Seven cables and tubes ride on a slide that travels 65 mm at 100 mm/s. Design the support that carries their moving end across the slide. 300 a year.

Datum, in mm: the slide's top is z 0, its front edge y 0, its centreline x 0. It has M3 threads at x -49, y 5 and 16. On the right a drive block, top at z 47 from x 50 to 58, has an M3 thread at x 54, y 23. The rest of that drive lies between, up to z 43.3, but for its motor: that stands right of the block, with its top at z 46 as far as x 87.

The cable clamp is 36 wide, centred at x 47.5, from y 4 to 12, with two cheeks that guide the lines' sides forward to y -17, and M3 screws at x 33 and 62, y 8. From it the lines, 22.4 wide side by side, run forward to y -33 and roll up to a fixed roof at z 114. They are up to 4 thick and need a 25 bend radius. Three M3 tie anchors hold six of them on their way from the left; the seventh comes from the right.

Six of the lines come up on the left and leave on the right, with a drive in between, so the support is a bridge. I bend it from one 3 mm sheet: a foot on the slide, an upright at the left edge and a strip 24 mm wide across the drive.

The strip's far end lies on the drive block, held by a countersunk screw. Its free span is 105 mm, and a 10 N snag in the middle bends it by 10 × 105³/(48 × 205,000 × 54) = 0.02 mm.

Its top is at z 50. That leaves 64 mm to the roof, so a 4 mm line, which bends freely and tightest in the middle, keeps a radius of 25 mm there. In front of the clamp a tongue 24.4 mm wide runs to y -33, so the lines roll on metal and don't hang down in front of the slide.

Clamp and anchors screw straight into the sheet; 3 mm gives an M3 thread six turns, with no nuts to fit. Two bends of R3 suit soft DC01. It is laser-cut, tapped, tumbled and nickel-plated.

CAD program (CadQuery, mm):

```python
"""Cable mast. It stands on the Y carriage, and its bridge lies on the X drive's block.
The Y carriage is the brief's slide, and the brief's datum lies at x 0, y 135, z 30 here."""

import math
import cadquery as cq

BASE_T = 8
CHUCK_Y = 222
PLATE_T, RAIL_SEAT = 10, 1
Y_GUIDE_BLOCK = (34.7, 27, 13)  # length, width, height over the rail's foot
Y_DECK_Z = BASE_T - RAIL_SEAT + Y_GUIDE_BLOCK[2]  # underside of the Y carriage
Y_DECK_TOP = Y_DECK_Z + PLATE_T
Y_PLATE_U = (-61, 58)
BLOCK_H = 47
BLOCK_WALL = 8
X_DRIVE_V = -64
LANES, LANE_GAP = (3.5, 4, 2, 2, 2, 4, 3.5), 0.2  # spindle motor, encoder, three sensor leads, vacuum, X motor
LOOP_X, LOOP_W = 47.5, sum(LANES) + len(LANES) * LANE_GAP
MOVING_MOUTH = 139
CLAMP, CLAMP_PITCH = (36, 8, 6.5), 29
CHEEK_L = 21
MAST_T, MAST_R, MAST_FOOT_L, MAST_FOOT_Y, MAST_SCREW_Y = 3, 3, 12, (135, 158), (140, 151)
MAST_X, MAST_BEND = Y_PLATE_U[0], MAST_T + MAST_R
BRIDGE_Z, BRIDGE_Y, TONGUE_Y = Y_DECK_TOP + BLOCK_H + MAST_T, (156, 180), 102
ANCHOR_SCREW = 7.5
CLEARANCE = {3: 3.4}
COUNTERSINK = {3: 6.72}

MAST_HOLES = dict(
    foot=[(MAST_X + MAST_BEND + MAST_FOOT_L / 2, y) for y in MAST_SCREW_Y],
    block=[(Y_PLATE_U[1] - BLOCK_WALL / 2, CHUCK_Y + X_DRIVE_V)],
    clamp=[(LOOP_X + s * CLAMP_PITCH / 2, MOVING_MOUTH + CLAMP[1] / 2) for s in (-1, 1)],
    bridge=[(-50 + ANCHOR_SCREW, y) for y in (161, 173)],
    web=[(159, 52 + ANCHOR_SCREW)])

MAST_LOW, MAST_HIGH = Y_DECK_TOP + MAST_BEND, BRIDGE_Z - MAST_BEND  # where its bends start
MAST_WEB = [(MAST_FOOT_Y[0], MAST_LOW), (MAST_FOOT_Y[1], MAST_LOW), (MAST_FOOT_Y[1], MAST_LOW + 5), (BRIDGE_Y[1], MAST_HIGH - 14), (BRIDGE_Y[1], MAST_HIGH),
            (BRIDGE_Y[0], MAST_HIGH), (BRIDGE_Y[0], MAST_HIGH - 4), (MAST_FOOT_Y[0], MAST_LOW + 14)]


def mast_web():
    return (
        cq.Workplane("YZ", origin=(MAST_X, 0, 0))
        .polyline(MAST_WEB).close()
        .extrude(MAST_T)
        .edges("|X").filter(lambda e: MAST_LOW + 1 < e.Center().z < MAST_HIGH - 1)
        .fillet(2)
    )


def fold(z, side, y):
    """A square bend from the web toward +x; side is 1 for up and -1 for down."""
    c = math.sqrt(0.5)
    return (
        cq.Workplane("XZ", origin=(MAST_X + MAST_BEND, y[1], z))
        .moveTo(-MAST_BEND, 0)
        .threePointArc((-MAST_BEND * c, side * MAST_BEND * c), (0, side * MAST_BEND))
        .lineTo(0, side * MAST_R)
        .threePointArc((-MAST_R * c, side * MAST_R * c), (-MAST_R, 0))
        .close()
        .extrude(y[1] - y[0])
    )


def foot():
    return cq.Workplane(origin=(MAST_X + MAST_BEND, MAST_FOOT_Y[0], Y_DECK_TOP)).box(
        MAST_FOOT_L, MAST_FOOT_Y[1] - MAST_FOOT_Y[0], MAST_T, centered=False)


def bridge():
    """A strip across the X drive, a pad under the clamp, and a tongue under the loop."""
    start, (left, right) = MAST_X + MAST_BEND, (LOOP_X + s * CLAMP[0] / 2 for s in (-1, 1))
    tongue_left, tongue_right = (LOOP_X + s * (LOOP_W / 2 + 1) for s in (-1, 1))
    pad_front, pad_rear = MOVING_MOUTH - CHEEK_L, MOVING_MOUTH + CLAMP[1] + 1
    outline = [
        (start, BRIDGE_Y[0]), (left, BRIDGE_Y[0]), (left, pad_front),
        (tongue_left, pad_front), (tongue_left, TONGUE_Y), (tongue_right, TONGUE_Y), (tongue_right, pad_front),
        (right, pad_front), (right, pad_rear), (Y_PLATE_U[1], pad_rear),
        (Y_PLATE_U[1], BRIDGE_Y[1]), (start, BRIDGE_Y[1])]
    return (
        cq.Workplane(origin=(0, 0, BRIDGE_Z - MAST_T))
        .polyline(outline).close()
        .extrude(MAST_T)
        .edges("|Z").filter(lambda e: e.Center().x > start + 1)
        .fillet(2)
    )


mast = (
    mast_web()
    .union(fold(MAST_LOW, -1, MAST_FOOT_Y))
    .union(foot())
    .union(fold(MAST_HIGH, 1, BRIDGE_Y))
    .union(bridge())
)

foot_top = cq.Workplane("XY", origin=(0, 0, Y_DECK_TOP + MAST_T))
bridge_top = cq.Workplane("XY", origin=(0, 0, BRIDGE_Z))
web_inside = cq.Workplane("YZ", origin=(MAST_X + MAST_T, 0, 0))

result = (
    mast
    .copyWorkplane(foot_top).pushPoints(MAST_HOLES["foot"]).hole(CLEARANCE[3], MAST_T)
    .copyWorkplane(bridge_top).pushPoints(MAST_HOLES["block"]).cskHole(CLEARANCE[3], COUNTERSINK[3], 90)
    .copyWorkplane(bridge_top).pushPoints(MAST_HOLES["clamp"] + MAST_HOLES["bridge"]).hole(3, MAST_T)
    .copyWorkplane(web_inside).pushPoints(MAST_HOLES["web"]).hole(3, MAST_T)
)
```
